This is the black chassis under a garden railway coach, with footboards and end beams in view. 5,000 a year, used outdoors. Sizes in mm from the centre of its top face, x lengthwise.

- Carries a 338 x 100 plastic body, held by 2.9 screws from below at (±157, ±34) and (0, ±22).
- A 6 mm screwdriver passes up at (±150, 0) and (0, ±34).
- The body's sprue leaves a stub under its floor at (0, 0). The body has 9 mm holes at (0, ±11), one of which takes the stub of the frame's own sprue.
- Two trucks swivel 12° each way at x = ±79.5. Their sleeves are 18.5 long, bored 7.7 at the top and 7.3 below, and bear up against the frame 2 below its top face. A 2.9 screw and 9 mm washer retain each without clamping it.
- A 3.5 peg on each truck, 42 outboard of the pivot, rises to 0.4 below the top face and must limit the swing.
- Wheels 6.4 wide, centred at (±85.5, ±23.3), reach up to 2.5 below the top face.
- The ends take 4.8 round spigots at y = ±32 and a 3.2 x 5 tang at y = 0, all 5.5 down and 3 long.
- Train pull: 20 N, 25 down.

One ABS moulding in black carries all of this without paint. The core forms the ribbed underside, and four slides form the solebars, footboards and end beams.

The pivot posts are 7.5 mm across at the root and 18.9 long. That is 0.4 more than the sleeve, so the washer seats on the post and the truck stays free. The pull bends the root by at most 20 x 23 = 460 N mm, about 12 MPa with the post cored from above. Ribs 3 mm deep brace the floor round each post.

Curved slots, 4.3 wide for the 3.5 peg, stop the swing at 12°. Openings over the wheels leave them 2.5 mm under the body; a closed floor would leave 0.5. The end screw holes are slots 4.2 long, so body and frame can shrink or warm unequally. Holes of 9 mm pass the screwdriver.

The part in FreeCAD (millimetres):

```python
"""Underframe."""

from math import cos, radians, sin, tan

import FreeCAD as App
import Part
from FreeCAD import Vector

WALL = 2
DRAFT, PIN_DRAFT = 1, 0.6
PLAY = 0.2  # between mouldings that move
CEMENT = 0.2  # across a cemented seat
SCREW_SHORT = 9.5
PILOT_D = 2.2
CLEAR_D = 3.2
BACK_TO_BACK = 40.2
TYRE_W = 6.4
FLANGE_D = 49
AXLE_X, AXLE_Z = 85.5, FLANGE_D / 2
BODY_Z = 51.5
BODY_L = 338
BODY_SCREWS = [(x, way * y) for x, y in ((-157, 34), (0, 22), (157, 34)) for way in (-1, 1)]
PILLARS = [(way * x, way * y) for x, y in ((150, 0), (0, 34)) for way in (-1, 1)]  # hollow, for the roof's screws
SPRUE_HOLE = 9
FRAME_W, FRAME_H, BEAM_W, BEAM_L, BEAM_WALL = 95, 11.5, 97, 6, 3
FOOTBOARD_L, FOOTBOARD_T, FOOTBOARD_OUT, FOOTBOARD_Z = 324, 1.8, 4.5, -5.5
SOLE_FLANGE_H, SOLE_FLANGE_OUT = 1.5, 0.6
WHEEL_HOLE_L, WHEEL_HOLE_W = 30, 12
RIB_T, RIB_H, FLOOR_RIBS = 1.2, 3, (25, 55, 132)
PIVOT_D, SWING, STOP_R, STOP_D = 7.5, 12, 42, 3.5  # the trucks swivel, for curves of 600 radius
PIVOT_X = -6  # inboard of the axle: the load balances the coupler's weight, and a driver passes the axle
BRACE_L, BRACE_W = 17, 26  # ribs round each pivot post
BUFFER_Y = 32
BUFFER_Z = -5.5
BUFFER_HOLE = 5
DRAW_T = 3.2
DRAW_TANG = 5
WEB_T = 1.6
FLOOR_Z = BODY_Z - WALL - AXLE_Z
SLEEVE_Z = 6.5
PIVOT_END = SLEEVE_Z - 2 * PLAY  # the washer seats on the post, clear of the sleeve

ORIGIN, X_AXIS, Z_AXIS = Vector(0, 0, 0), Vector(1, 0, 0), Vector(0, 0, 1)


def both(feature):
    """A feature of the coach, and the same feature on the opposite side or end."""
    return feature.fuse(feature.rotated(ORIGIN, Z_AXIS, 180))


def block(length, width, height, x, y, z, corner_r=0):
    """A block centred on x, y and standing on z, its upright edges rounded if asked."""
    box = Part.makeBox(length, width, height, Vector(x - length / 2, y - width / 2, z))
    if not corner_r:
        return box
    upright = [e for e in box.Edges if abs(e.Vertexes[0].Z - e.Vertexes[1].Z) > height / 2]
    return box.makeFillet(corner_r, upright)


def drafted_bar(length, width, height, inset):
    """A bar along X, standing on the origin, each side leaning in by inset."""
    x, y = -length / 2, width / 2
    profile = Part.makePolygon(
        [
            Vector(x, -y, 0),
            Vector(x, y, 0),
            Vector(x, y - inset, height),
            Vector(x, -y + inset, height),
            Vector(x, -y, 0),
        ]
    )
    return Part.Face(profile).extrude(Vector(length, 0, 0))


def floor_rib(length, width, x, y):
    """A rib hanging from the floor, drafted on all sides."""
    inset = RIB_H * tan(radians(DRAFT))
    a, b = length / 2, width / 2
    rib = Part.makeWedge(
        -a, 0, -b, -b + inset, -a + inset, a, RIB_H, b, b - inset, a - inset
    )
    return rib.rotated(ORIGIN, X_AXIS, -90).translated(Vector(x, y, -WALL))


def core_pin(d, depth):
    """A hole down from the surface, d across at its end and slightly drafted."""
    mouth_r = d / 2 + depth * tan(radians(PIN_DRAFT))
    return Part.makeCone(d / 2, mouth_r, depth, Vector(0, 0, -depth))


def underframe_room():
    """The hollow under the floor."""
    length = BODY_L - 2 * BEAM_WALL + 0.4
    width = FRAME_W - 2 * WALL + 0.4
    height = FRAME_H - WALL
    r = 1.5
    inset = height * tan(radians(DRAFT))
    lengthwise = drafted_bar(length - 2 * r, width, height, inset)
    crosswise = drafted_bar(width - 2 * r, length, height, inset).rotated(ORIGIN, Z_AXIS, 90)
    corners = [
        Part.makeCone(r, r - inset, height, ORIGIN, Z_AXIS, 90)
        .rotated(ORIGIN, Z_AXIS, turn)
        .translated(Vector(x * (length / 2 - r), y * (width / 2 - r), 0))
        for x, y, turn in ((1, 1, 0), (-1, 1, 90), (-1, -1, 180), (1, -1, 270))
    ]
    room = lengthwise.multiFuse([crosswise] + corners).removeSplitter()
    room = room.translated(Vector(0, 0, -FRAME_H))
    top_edges = [e for e in room.Edges if all(v.Z > -WALL - 0.01 for v in e.Vertexes)]
    return room.makeFillet(WALL / 4, top_edges)


def pivot_r(z):
    """Radius of the drafted pivot post, z above the axle."""
    return PIVOT_D / 2 - (FLOOR_Z - z) * tan(radians(PIN_DRAFT))


post_l = FLOOR_Z - PIVOT_END
post_x = AXLE_X + PIVOT_X

# end beams
beams = [
    block(BEAM_L, BEAM_W, FRAME_H, way * (BODY_L - BEAM_L) / 2, 0, -FRAME_H, 0.6)
    for way in (-1, 1)
]
frame = block(BODY_L - BEAM_L, FRAME_W, FRAME_H, 0, 0, -FRAME_H).multiFuse(beams)
# bottom flange of the solebars
frame = frame.fuse(
    block(BODY_L - BEAM_L, FRAME_W + 2 * SOLE_FLANGE_OUT, SOLE_FLANGE_H, 0, 0, -FRAME_H)
)
frame = frame.removeSplitter().cut(underframe_room())

footboard_r = FOOTBOARD_T / 2
footboard_inset = FOOTBOARD_OUT * tan(radians(2 * DRAFT))
footboard_end = (
    Part.makeCone(
        footboard_r, footboard_r - footboard_inset, FOOTBOARD_OUT, ORIGIN, Z_AXIS, 180
    )
    .rotated(ORIGIN, Z_AXIS, -90)
    .translated(Vector(FOOTBOARD_L / 2 - footboard_r, 0, 0))
)
footboard = drafted_bar(
    FOOTBOARD_L - FOOTBOARD_T, FOOTBOARD_T, FOOTBOARD_OUT, footboard_inset
).multiFuse([footboard_end, footboard_end.rotated(ORIGIN, Z_AXIS, 180)])
footboard = (
    footboard.removeSplitter()
    .rotated(ORIGIN, X_AXIS, 90)
    .translated(Vector(0, -FRAME_W / 2, FOOTBOARD_Z))
)
frame = frame.fuse(both(footboard))

ribs = [
    floor_rib(RIB_T + 0.1, FRAME_W - WALL, way * x, 0) for x in FLOOR_RIBS for way in (-1, 1)
]
frame = frame.multiFuse(ribs)

# braces of the pivot posts
long_braces = [
    floor_rib(
        FLOOR_RIBS[2] - FLOOR_RIBS[1],
        WEB_T,
        end * (FLOOR_RIBS[1] + FLOOR_RIBS[2]) / 2,
        way * BRACE_W / 2,
    )
    for end in (-1, 1)
    for way in (-1, 1)
]
cross_braces = [
    floor_rib(WEB_T, BRACE_W, end * post_x + way * BRACE_L / 2, 0)
    for end in (-1, 1)
    for way in (-1, 1)
]
frame = frame.multiFuse(long_braces).multiFuse(cross_braces)

# pivot posts, cored from above
post = Part.makeCone(
    pivot_r(PIVOT_END), pivot_r(FLOOR_Z), post_l, Vector(post_x, 0, -WALL - post_l)
)
pilot = (
    core_pin(PILOT_D, SCREW_SHORT)
    .rotated(ORIGIN, X_AXIS, 180)
    .translated(Vector(post_x, 0, -WALL - post_l))
)
core = core_pin(PIVOT_D - 2 * WALL - PLAY, post_l - SCREW_SHORT).translated(Vector(post_x, 0, 0))
frame = frame.fuse(both(post)).cut(both(pilot)).cut(both(core))

# openings over the wheels and stop slots
wheel_holes = [
    block(
        WHEEL_HOLE_L,
        WHEEL_HOLE_W,
        WALL,
        end * AXLE_X,
        way * (BACK_TO_BACK + TYRE_W) / 2,
        -WALL,
        3,
    )
    for end in (-1, 1)
    for way in (-1, 1)
]
sweep_angle = radians(SWING) - 2 * PLAY / STOP_R
c, s = cos(sweep_angle), sin(sweep_angle)
slot_r = STOP_D / 2 + 2 * PLAY
inner_r, outer_r = STOP_R - slot_r, STOP_R + slot_r
tip_x, tip_y = STOP_R * c - slot_r * s, STOP_R * s + slot_r * c
stop_points = [
    Vector(post_x + x, y, -WALL)
    for x, y in (
        (outer_r * c, -outer_r * s),
        (outer_r, 0),
        (outer_r * c, outer_r * s),
        (tip_x, tip_y),
        (inner_r * c, inner_r * s),
        (inner_r, 0),
        (inner_r * c, -inner_r * s),
        (tip_x, -tip_y),
        (outer_r * c, -outer_r * s),
    )
]
stop_outline = Part.Wire(
    [Part.Arc(*stop_points[i : i + 3]).toShape() for i in (0, 2, 4, 6)]
)
stop_slot = Part.Face(stop_outline).extrude(Vector(0, 0, WALL))
frame = frame.cut(wheel_holes).cut(both(stop_slot))

# slots at the ends allow for unequal shrinkage
a, r = 0.5, CLEAR_D / 2
slot_outline = Part.Wire(
    [
        Part.LineSegment(Vector(-a, -r, 0), Vector(a, -r, 0)).toShape(),
        Part.Arc(Vector(a, -r, 0), Vector(a + r, 0, 0), Vector(a, r, 0)).toShape(),
        Part.LineSegment(Vector(a, r, 0), Vector(-a, r, 0)).toShape(),
        Part.Arc(Vector(-a, r, 0), Vector(-a - r, 0, 0), Vector(-a, -r, 0)).toShape(),
    ]
)
end_slot = Part.Face(slot_outline).extrude(Vector(0, 0, WALL))
end_slots = [end_slot.translated(Vector(x, y, -WALL)) for x, y in BODY_SCREWS if x]
middle_holes = [
    Part.makeCylinder(CLEAR_D / 2, WALL, Vector(x, y, -WALL)) for x, y in BODY_SCREWS if not x
]
# under the body's pillars and sprue
pillar_holes = [
    Part.makeCylinder(SPRUE_HOLE / 2, WALL, Vector(x, y, -WALL)) for x, y in PILLARS + [(0, 0)]
]
frame = frame.cut(end_slots).cut(middle_holes).cut(pillar_holes)

hole_depth = BEAM_WALL + 0.5
hole_x = BODY_L / 2 - hole_depth
draw_hole = Part.makeBox(
    hole_depth,
    DRAW_T + CEMENT,
    DRAW_TANG + CEMENT,
    Vector(hole_x, -(DRAW_T + CEMENT) / 2, BUFFER_Z - (DRAW_TANG + CEMENT) / 2),
)
frame = frame.cut(both(draw_hole))
for way in (-1, 1):
    buffer_hole = Part.makeCylinder(
        BUFFER_HOLE / 2, hole_depth, Vector(hole_x, way * BUFFER_Y, BUFFER_Z), X_AXIS
    )
    frame = frame.cut(both(buffer_hole))

result = frame.removeSplitter()
Part.show(result)
```
